A servo in a drone's tail panel comes out for service through a hole in the 0.8 mm skin, and this lid closes that hole against wind and dust. Take the panel's root joint as y 0 and its leading edge as x 0, going aft: the hole runs from x 38.5 to 77.5 and from the joint to y 42, in a surface that curves along x only and stands 6.2, 6.4 and 5.3 mm above the chord plane at x 34.5, 58 and 81.5. Beyond the joint the panel's root is flush with the skin, but the servo's arm comes out there through an opening from x 44 to 69.8, which runs up to the joint. Under the hole, the servo's side stands 4 mm above the chord plane. The lid must come off without harming the skin, lie close to it in a 25 m/s airflow, and serve both sides of the aircraft, so 300 are wanted each year.

A flat plate would stand off the curved skin, so I print the lid to the skin's own curve. It is ASA, 0.9 mm thick and solid. It prints on its outer face with supports and is then painted.

The lid measures 47 × 46 mm. It laps the skin by 4 mm ahead of the hole, behind it and at its far end. At the root it stops flush with the joint, where there is no skin to lap. Alone, that end would let in wind and dust in three places: a gap 24 mm wide and 2 to 2.7 mm high between servo and lid, one 2 mm wide and 1.1 mm high ahead of the servo, over the spigot that joins root and panel, and a 0.15 mm slit on either side of the arm's opening. So I stick a strip of soft foam, 26 × 5 × 3 mm, to the lid's inner face along this end, across the whole 25.8 mm of the opening. On the lid it also stays in use when the servo is replaced. Thin tape that peels off runs across the joint on either side of the opening and closes the slits. The laps carry thin tape that peels off, and the lid's inner face is raised by 0.15 mm to make room for it. That avoids screws, for which a 0.8 mm skin has no thread depth.

The curve doesn't change along the panel. The same lid therefore fits the other side when turned end for end; only the foam goes on its other end.

The model, in FreeCAD:

```python
"""Tail servo cover. Here x points forward, with the panel's leading edge at x -677; y starts at the root joint and z at the chord plane."""

import FreeCAD as App
import Part
from FreeCAD import Vector

BOND = 0.15
SKIRT = 4
CHORD = [0, 0.008, 0.03, 0.07, 0.13, 0.21, 0.31, 0.43, 0.56, 0.69, 0.81, 0.92, 1]
TAIL_FOIL = [0, 0.2, 0.39, 0.59, 0.78, 0.93, 1, 0.95, 0.78, 0.56, 0.345, 0.145, 0]
EDGE = 0.8  # half the trailing edge's thickness
TAIL_LE = -677
TAIL_TE = -820
TAIL_HALF = 6.3
TAIL_ROOT = 35
TAIL_TOP = 290
COVER_LAP = 4
TAIL_COVER_X, TAIL_COVER_HOLE = -735, (39, 42)


def inset(row, wall):
    """A section's points moved in by a wall's thickness, within the section's plane."""
    points = []
    for j, p in enumerate(row):
        along = row[min(j + 1, len(row) - 1)] - row[max(j - 1, 0)]
        inward = along.cross(Vector(0, 1, 0)).normalize()
        points.append(p + inward * wall)
    return points


def curve(points):
    spline = Part.BSplineCurve()
    spline.interpolate(Points=points, Parameters=[float(i) for i in range(len(points))])
    return spline.toShape()


def foil(y, front, rear, height, shares):
    return [Vector(front + (rear - front) * c, y, height * s + EDGE * c) for c, s in zip(CHORD, shares)]


def tail_loft(wall=0):
    wires = []
    for y in (-10 - wall, TAIL_TOP - TAIL_ROOT + 10 + wall):
        points = inset(foil(y, TAIL_LE, TAIL_TE, TAIL_HALF, TAIL_FOIL), wall)
        feet = [Vector(p.x, p.y, -(SKIRT + wall)) for p in (points[-1], points[0])]
        wires.append(Part.Wire([curve(points), *Part.makePolygon([points[-1], *feet, points[0]]).Edges]))
    return Part.makeLoft(wires, True)


half = TAIL_COVER_HOLE[0] / 2 + COVER_LAP  # the root end has no lap: foam and tape close it
cover = Part.makeBox(2 * half, TAIL_COVER_HOLE[1] + COVER_LAP, 20, Vector(TAIL_COVER_X - half, 0, 0))
cover = cover.common(tail_loft(-BOND - 0.9))
cover = cover.cut(tail_loft(-BOND))

result = cover
Part.show(result)
```
